Two end-of-travel switches on a lift need holders, one near the top and one near the foot of an upright steel guide channel. That makes 300 a year.

Measure from the channel's back face, and inward from its outer side face. What the switch must see is a steel disc, 56 across, that rides up and down with the load. Its axis runs 75 behind the back face, and its face lies 25 inward. The holder may not come further inward than 15, or the load could strike it.

The switch has an M18 × 1 barrel, weighs 70 g and senses up to 8 mm. Its nut is 24 across flats. The gap must be adjustable and then stay put, although the machine shakes all day.

This is a small bracket that must hold a light switch steady at a fixed distance. I cut it flat from 6 mm S235 by laser and weld its straight foot to the channel's back; no bend is needed, because the switch looks square to the plate.

The hole's centre is 75 from the foot, on the path of the disc's axis. It is tapped M18 × 1, and 6 mm gives six turns. So the barrel itself screws in and out to set the gap, about 4 mm, half the sensing range, and its nut locks it.

The tab is 40 wide, which leaves 8 beside the nut's flats and gives the weld a long foot. The free end lies 20 beyond the hole's centre and is rounded with 18 mm radii, so no sharp corner faces a fitter's hand.

The part in OpenSCAD (millimetres):

```openscad
// Long switch tab.
//
// The origin is the hole's centre, on the face that takes the nut. The channel's back face lies at y = -75 and its outer side face at z = 2.

$fn = 96;

SWITCH_D = 18;
TAB_T = 6;
TAB_W = 40;
LONG_TAB = 75;
CORNER_R = 18;
eps = 0.01;

module outline() {
    hull() {
        translate([-TAB_W / 2, -LONG_TAB])
            square([TAB_W, LONG_TAB]);
        for (side = [-1, 1])
            translate([side * (TAB_W / 2 - CORNER_R), TAB_W / 2 - CORNER_R])
                circle(r = CORNER_R);
    }
}

difference() {
    translate([0, 0, -TAB_T])
        linear_extrude(height = TAB_T)
            outline();
    translate([0, 0, -TAB_T - eps])
        cylinder(d = SWITCH_D, h = TAB_T + 2 * eps);
}
```
